- Job: closes the hollow back of a microscope's arm, where a hand grips it to carry about 2 kg, so some 20 N press on it.
- Datum: optical axis x = 0, backward negative; arm's foot z = 0.
- Opening: between two side walls, 30 mm apart at x −55 and spreading 1.5° each toward the back. It starts at z 7.5 and runs up and over the top to x −55.
- Arm's outline to follow: a straight back from (x −98, z −4.5) toward (−111.3, 153.5), blended with radius 59 into a level top at z 153.5. This is the outline at mid-width; toward each side the surface falls away by 1.5°.
- Fixing points: two 6 mm bosses that face backward, tapped M2.5, at (−94.5, 29.5) and (−86, 127.5).
- Must not stand proud of the arm or catch the hand.
- Indoor use; 30,000 a year.

A curved cover that bears only a hand's grip suits injection-moulded ABS, coloured right through so that it needs no paint. The wall is an even 2 mm. Alone that would be too soft, for only the two bosses hold it. The upper end stands free for some 42 mm beyond its boss: 20 N there would bend it by 20 × 42³ / (3 × 2300 × 20) = 11 mm. Halfway between the screws, which are 98 mm apart, 20 N would bend it by up to 20 × 98³ / (48 × 2300 × 20) = 8.5 mm.

So two ribs, 5 mm deep, run inside near the side edges, and the hollow behind has 7 mm of room for them. They raise the section's second moment of area from 20 to about 170 mm⁴, which cuts the 8.5 mm to 1 mm. The upper end, 47 mm from its screw, could still sink by 20 × 47² × (98 + 47) / (3 × 2300 × 170) = 5.5 mm, because its boss can turn on the one screw. There the ribs therefore reach down to z 141.1, 0.5 mm above the arm's inner wall, and a pressed end comes to rest on that wall. The ribs thin from 1.3 mm at the back to 0.9 mm at the upper end, which is their draft in the mould.

It follows the arm's mid-width outline, 0.8 mm below it. At the opening's edges the arm itself has fallen away by up to 16.3 × tan 1.5° = 0.43 mm, so the cover's edges lie about 0.4 mm below the surface there. A sink of 0.4 mm would leave them flush or 0.03 mm proud, and the casting's tolerance could lift them further. At the sides it leaves 0.2 mm to each wall. Its edges spread by the walls' own 1.5°, which also serves as draft in the mould.

The two fixing points lie well below the surface. A hollow boss, 9 mm across at its inner end, reaches in to each one and ends in a 2 mm floor with a 2.9 mm hole. The M2.5 pan heads sit at the bottom of 5.6 mm wells, clear of the palm, and the screws clamp solid plastic against metal instead of bending the shell.

CAD program (FreeCAD, mm):

```python
"""Back cover. x = 0 is the optical axis; the arm's foot is at z = 50.5."""

import FreeCAD as App
import Part
from FreeCAD import Vector
from math import radians, sqrt, tan

BACK = Vector(-1, 0, 0)
DRAFT = 1
slope = lambda angle: tan(radians(angle))
ARM_TOP = 204
ARM_BACK = [(-98, 46), (-111.3, ARM_TOP, 59)]
CHANNEL_Z, CHANNEL_END, CHANNEL_HALF = 58, -55, 15  # the arm is hollow from behind
COVER_T, COVER_SINK, COVER_SEATS = 2, 0.8, [(-94.5, 80), (-86, 178)]  # the arm falls away by 0.43 at the opening's edges
RIB_Y, RIB_T, RIB_H, RIB_FOOT = 13, 0.9, 5, 191.6  # the arm's inner wall lies 0.5 below the ribs' feet


def prism(points, way):
    """The closed outline through `points`, extruded along `way`."""
    return Part.Face(Part.makePolygon(points + points[:1])).extrude(way)


def pin(at, way, d, length, draft=0):
    """A round boss or hole of diameter d at `at`, which widens along `way` by its draft."""
    if draft:
        return Part.makeCone(d / 2, d / 2 + length * slope(draft), length, at, way)
    return Part.makeCylinder(d / 2, length, at, way)


def between_walls(play):
    """The room between the channel's side walls, up to the cover's front end."""
    front = CHANNEL_END - 0.3
    points = [
        Vector(x, s * (CHANNEL_HALF - play + (CHANNEL_END - x) * slope(1.5)), 0)
        for x, s in ((-150, -1), (front, -1), (front, 1), (-150, 1))
    ]
    return prism(points, Vector(0, 0, 250))


def back_form(inset):
    """All that lies further than `inset` inside the arm's back, above the cover's lower end."""
    (x0, z0), (x1, z1, r) = ARM_BACK
    lean, low = (x0 - x1) / (z1 - z0), CHANNEL_Z + 0.5
    x = lambda z: x0 - (z - z0) * lean + inset * sqrt(1 + lean**2)
    outline = [(x(low), low), (x(z1 - inset), z1 - inset), (0, z1 - inset), (0, low)]
    form = prism([Vector(px, -40, pz) for px, pz in outline], Vector(0, 80, 0))
    top_edge = min(form.Edges, key=lambda e: e.CenterOfMass.x)
    return form.makeFillet(r - inset, [top_edge])


def rib(side):
    """A rib inside the cover. It thins toward the front by its draft, and its upper end reaches down to the arm's wall."""
    half = lambda x: RIB_T / 2 + (CHANNEL_END - x) * slope(0.25)
    foot = lambda x: RIB_FOOT + (x - CHANNEL_END) * slope(DRAFT)
    strip = [
        Vector(x, side * RIB_Y + s * half(x), CHANNEL_Z + 2)
        for x, s in ((-150, -1), (CHANNEL_END, -1), (CHANNEL_END, 1), (-150, 1))
    ]
    below = [
        Vector(x, -50, z)
        for x, z in ((-150, 0), (-150, foot(-150)), (10, foot(10)), (10, 0))
    ]
    hollow = back_form(COVER_SINK + COVER_T + RIB_H).common(prism(below, Vector(0, 100, 0)))
    return prism(strip, Vector(0, 0, 150)).cut(hollow)


room = back_form(COVER_SINK + COVER_T)
for x, z in COVER_SEATS:
    room = room.cut(pin(Vector(x, 0, z), BACK, 9, 20, DRAFT))
for side in (-1, 1):
    room = room.cut(rib(side))

cover = back_form(COVER_SINK).common(between_walls(0.2)).cut(room)
for x, z in COVER_SEATS:
    cover = cover.cut(pin(Vector(x - COVER_T, 0, z), BACK, 5.6, 20, DRAFT))
    cover = cover.cut(pin(Vector(x, 0, z), BACK, 2.9, COVER_T))

result = cover.removeSplitter()
Part.show(result)
```
